First bone of a robot finger. There are eight in a robot, so 800 a year.

Origin: knuckle axis (y). The finger points to -z; x is toward the back of the hand. It bends 89° toward the palm.

- Knuckle: 3 mm pin, fixed in the palm, in a pocket 16.5 mm wide.
- Actuator: rod eye 3.8 mm wide on a 2 mm pin, which your part holds, at (x, z) = (5.7, 5.7), finger open; 150 N at most.
- A second fixed palm pin, 2 mm thick, crosses the whole pocket at (-4.5, 3.2). A link 1.5 mm thick runs from it, in the finger's middle plane, to the fingertip.
- Fingertip: turns on a 3 mm pin at z = -38, which your part holds; its tongue is 7.8 mm wide with a 6 mm radius, and has a lug for the link's other pin at (5.3, -34.2), finger open, which reaches 9.1 mm from the 3 mm pin.
- Both pins that your part holds are knurled at one end.

Rod, link and tongue must all move freely.

Three moving parts share the middle, so the bone becomes two cheeks with a slot between them. It is 16 mm wide, 0.25 mm clear in the pocket on each side. The slot is 8.4 mm, which suits the 7.8 mm tongue and leaves cheeks of 3.8 mm. Thin bridges, 1.2 mm on the palm side and 0.9 mm at the back, join them between knuckle and tip, and the link passes between these. The back bridge ends at z = -14, where the bone begins to taper; carried 3 mm higher, it would thin to 0.2 mm, which is too thin to print.

The rod's 150 N on a 2 mm pin in two cheeks gives 150 / (2 x 7.6) = 10 MPa. PA12 carries that, so the bone can be printed with slot and bridges in one piece.

The second palm pin would block the bend. The knuckle end therefore has a radius of only 3.9 mm, which passes the pin by 0.6 mm, and a notch in both cheeks takes the pin in as the finger closes.

The knuckle hole is 3.3 mm, to turn freely; the hole at the tip is 3 mm, to grip its pin. The long edges are bevelled by 1.2 mm.

CAD program (build123d, mm):

```python
"""Phalanx. About the knuckle, pointing down; a slot along its middle takes the link, the fingertip's tongue and the servo's rod."""

import math
from build123d import *

X, Y, Z = Vector(1, 0, 0), Vector(0, 1, 0), Vector(0, 0, 1)


def at(origin, z=Z, x=None):
    """A place: its origin, and the ways of its z and x."""
    z = Vector(z).normalized()
    return Location(Plane(origin, x_dir=x or (Y if abs(z.X) > 0.9 else X - z * z.X), z_dir=z))


def polar(r, angle):
    return r * math.cos(math.radians(angle)), r * math.sin(math.radians(angle))


def outline(corners, plane=Plane.XY):
    """A face through corners (u, v) or (u, v, radius of the rounding there)."""
    points, ends = [Vector(*c[:2]) for c in corners], []
    for k, (corner, p) in enumerate(zip(corners, points)):
        a, b = (points[k - 1] - p).normalized(), (points[(k + 1) % len(points)] - p).normalized()
        r, half = corner[2] if len(corner) > 2 else 0, math.radians(a.get_angle(b)) / 2
        ends.append((p + a * (r / math.tan(half)), p + (a + b).normalized() * (r / math.sin(half) - r), p + b * (r / math.tan(half))) if r else (p, None, p))
    edges = []
    for (start, middle, end), following in zip(ends, ends[1:] + ends[:1]):
        edges += [Edge.make_three_point_arc(start, middle, end)] if middle else []
        edges += [Edge.make_line(end, following[0])] if (end - following[0]).length > 1e-5 else []
    return plane * Face(Wire(edges))


def belt(circles, plane=Plane.XY):
    """A face inside a band drawn round circles (u, v, r): r = 0 is a corner, r < 0 a hollow."""
    lines, solid = [], [c for c in circles if c[2] >= 0]
    if sum(a[0] * b[1] - a[1] * b[0] for a, b in zip(solid, solid[1:] + solid[:1])) < -1e-6:
        circles = circles[::-1]
    for (u, v, r), (u2, v2, r2) in zip(circles, circles[1:] + circles[:1]):
        angle = math.degrees(math.atan2(v2 - v, u2 - u) - math.acos((r - r2) / math.hypot(u2 - u, v2 - v)))
        lines.append((Vector(u, v) + Vector(*polar(r, angle)), Vector(u2, v2) + Vector(*polar(r2, angle)), angle))
    edges = []
    for (u, v, r), before, after in zip(circles, lines[-1:] + lines[:-1], lines):
        swept = (after[2] - before[2]) % 360 - 360 * (r < 0)
        edges += [Edge.make_three_point_arc(before[1], Vector(u, v) + Vector(*polar(r, before[2] + swept / 2)), after[0])] if r else []
        edges.append(Edge.make_line(after[0], after[1]))
    return plane * Face(Wire(edges))


def xz(y):
    return Plane((0, y, 0), x_dir=X, z_dir=-Y)


def push(faces, way, mode=Mode.ADD):
    """Extrudes faces along the vector way."""
    extrude(faces, amount=way.length, dir=way.normalized(), mode=mode)


def cut(faces, way):
    push(faces, way, Mode.SUBTRACT)


def sink(places, steps):
    """Cuts a round hole of steps (radius, depth) under each place."""
    tool = Solid.revolve(outline([(0, -steps[0][1]), *((r, -d) for r, d in steps), *([(0, -steps[-1][1])] if steps[-1][0] else [])], Plane.XZ), 360, Axis.Z)
    with Locations(*places):
        add(tool, mode=Mode.SUBTRACT)


def drill(places, d, depth):
    sink(places, [(d / 2, 0), (d / 2, depth)])


def drop(u0, v0, r0, u1, v1, r1, plane):
    """A teardrop: the band round two circles."""
    return belt([(u0, v0, r0), (u1, v1, r1)], plane)


FINGER_HALF = 8
PHALANX = 38
LEVER = Vector(*polar(8, 45))


def pin_hole(place, d, length):
    drill([place * at((0, length / 2, 0), Y)], d, length)


side, inside = xz(-FINGER_HALF), xz(-4.2)
with BuildPart() as bone:
    push([belt([(0, 0, 3.9), (-4.5, -14, 3), (0, -PHALANX, 7.5), (4.5, -14, 3)], side), drop(0, -6, 3, LEVER.X, LEVER.Y, 3, side)], Y * 2 * FINGER_HALF)
    chamfer([e for f in bone.faces().filter_by(Axis.Y) for e in f.edges() if e.center().Z < -15], 1.2)
    cut(outline([(-12, 14), (-12, -13), (-6.3, -13), (-6.3, -26), (-12, -26), (-12, -50), (14, -50), (14, -27.5), (6.6, -27.5), (6.6, -14), (14, -14), (14, 14)], inside), Y * 8.4)
    cut(belt([(*polar(5.6, 185), 1.5), (*polar(5.5, 236), 1.4), (-10, -8, 1), (-10, 0, 1)], side), Y * 2 * FINGER_HALF)
    pin_hole(Pos(LEVER.X, 0, LEVER.Y), 2, 2 * FINGER_HALF)
    drill([at((0, FINGER_HALF, 0), Y)], 3.3, 2 * FINGER_HALF)
    drill([at((0, FINGER_HALF, -PHALANX), Y)], 3, 2 * FINGER_HALF)

result = bone.part
```
